- Back and end walls of a drone's battery cage. Sizes from the back's outer face, its centreline (y) and the floor's underside (h).
- Leg clamps behind: M5 at y ±59, h 35 and 235.
- Floor and lid: 1.5 mm trays, outer faces at h 0 and 270. Their flanges stand outside the end walls, 179 mm apart; 3 mm rivets 20 and 106 mm from the back, 11.5 mm from each outer face.
- A door closes the front, 126.5 mm from the back.
- Battery: 163 wide, 254.5 high, 9.5 kg; 650 N in a hard landing. It needs air.
- Its rails are 12 mm wide, with 2.9 mm screws: in the ends at h 76.5 and 194.5, 25 and 101 mm from the back; in the back at y ±41, h 97 and 173.
- Plug: 38 x 24 at h 192, floating 1.5 mm each way in 8 mm bushes at y ±28.
- 240 a year, outdoors.

Back and ends come from one 1.5 mm sheet with two bends, so no seam runs up the corners that carry the battery. 5052 takes the 1.5 mm inside radius without cracking. In a hard landing the floor's four rivets carry about 160 N each, which is 35 MPa on the sheet.

The wall is 262 mm high and stops 4 mm short of the trays' outer faces, so its edges clear their bends.

Four slots of 82 x 32 mm in each end and three upright ones in the back let air in and save weight. They are placed round the fixings. The webs between the end slots are 27 mm high, and the rails lie on two of them. The back's rails lie on the webs between its slots.

The plug's opening is 41 x 27 mm, which gives it the 1.5 mm of float all round. A laser cuts every hole before bending.

The part in build123d (millimetres):

```python
"""Cage shell. Back and both ends in one bent sheet. The back's outer face lies at x = 20, the floor's underside at z = 420."""

from build123d import *

CLEAR = {2.5: 2.9, 3: 3.4, 4: 4.5, 5: 5.5, 6: 6.6}  # clearance holes
LEG_Y = 78
SHEET_T = 1.5
CAGE_X0, CAGE_X1, CAGE_Z0, CAGE_Z1, CAGE_W, CAGE_FLANGE = 20, 148, 420, 690, 182, 18
END_SLOT, END_SLOT_X, END_SLOT_Z, END_SLOT_PITCH = (82, 32), 86, 467, 59
CAGE_RIVET_X, RIVET_HOLE = (40, 126), 3.1
CAGE_CLAMP_Z = (455, 655)
CAGE_CLAMP_Y = 19
RAIL_PITCH = 76
RAIL_HOLE = 3.2
RAIL_X = 83
BACK_RAIL_Y = 41
BACK_RAIL_Z = 555
PACK_PLUG_Z = 612
PACK_PLUG = (38, 24)
PACK_PLUG_PITCH = 56
PLUG_FLOAT = 1.5
PLUG_BUSH = (8, 4.1, 11, 1.5)  # hole, bore, flange, its thickness
DOOR_X = CAGE_X1 - SHEET_T  # the door's inner face
SIDE_RAIL_Z = [END_SLOT_Z + k * END_SLOT_PITCH for k in (0.5, 2.5)]  # behind the webs between the slots
RAIL_SCREW_X = [RAIL_X + s * RAIL_PITCH / 2 for s in (-1, 1)]


def bent_section(points, thickness):
    """The section of a sheet whose outer face runs through the points, turning left; inner radius one thickness."""
    with BuildSketch() as section:
        with BuildLine():
            outer = FilletPolyline(*points, radius=2 * thickness)
            ways = [(Vector(b) - Vector(a)).normalized() for a, b in zip(points, points[1:])]
            lefts = [Vector(-w.Y, w.X) for w in (ways[0], *ways, ways[-1])]
            inside = [Vector(p) + (a + b) * (thickness / (1 + a.dot(b))) for p, a, b in zip(points, lefts, lefts[1:])]
            inner = FilletPolyline(*inside, radius=thickness)
            Line(points[0], inside[0])
            Line(points[-1], inside[-1])
        make_face()
    return section.sketch


SHELL_Y = CAGE_W / 2 - SHEET_T
SHELL_Z0, SHELL_Z1 = CAGE_Z0 + 4, CAGE_Z1 - 4
SHELL_PATH = [(DOOR_X, SHELL_Y), (CAGE_X0, SHELL_Y), (CAGE_X0, -SHELL_Y), (DOOR_X, -SHELL_Y)]
FLANGE_RIVET = CAGE_FLANGE - 6.5
CAGE_SCREWS = [(s * (LEG_Y - CAGE_CLAMP_Y), z) for s in (-1, 1) for z in CAGE_CLAMP_Z]

with BuildPart() as shell:
    with BuildSketch(Plane.XY.offset(SHELL_Z0)):
        add(bent_section(SHELL_PATH, SHEET_T))
    extrude(amount=SHELL_Z1 - SHELL_Z0, dir=(0, 0, 1))
    with BuildSketch(Plane.XZ):
        with Locations(*[(END_SLOT_X, END_SLOT_Z + k * END_SLOT_PITCH) for k in range(4)]):
            SlotOverall(*END_SLOT)
        with Locations(*[(x, z) for x in CAGE_RIVET_X for z in (CAGE_Z0 + FLANGE_RIVET, CAGE_Z1 - FLANGE_RIVET)]):
            Circle(RIVET_HOLE / 2)
        with Locations(*[(x, z) for x in RAIL_SCREW_X for z in SIDE_RAIL_Z]):
            Circle(RAIL_HOLE / 2)
    extrude(amount=CAGE_W, both=True, mode=Mode.SUBTRACT)
    with BuildSketch(Plane.YZ):
        with Locations(*CAGE_SCREWS):
            Circle(CLEAR[5] / 2)
        with Locations((0, PACK_PLUG_Z)):
            RectangleRounded(PACK_PLUG[0] + 2 * PLUG_FLOAT, PACK_PLUG[1] + 2 * PLUG_FLOAT, 2)
            with GridLocations(PACK_PLUG_PITCH, 0, 2, 1):
                Circle(PLUG_BUSH[0] / 2)
        with Locations((0, BACK_RAIL_Z)), GridLocations(2 * BACK_RAIL_Y, RAIL_PITCH, 2, 2):
            Circle(RAIL_HOLE / 2)
        with Locations((0, 515)):
            SlotOverall(130, 40, rotation=90)
        with Locations((0, 555)), GridLocations(128, 0, 2, 1):
            SlotOverall(160, 24, rotation=90)
    extrude(amount=CAGE_X0 + 2 * SHEET_T, mode=Mode.SUBTRACT)

result = shell.part
```
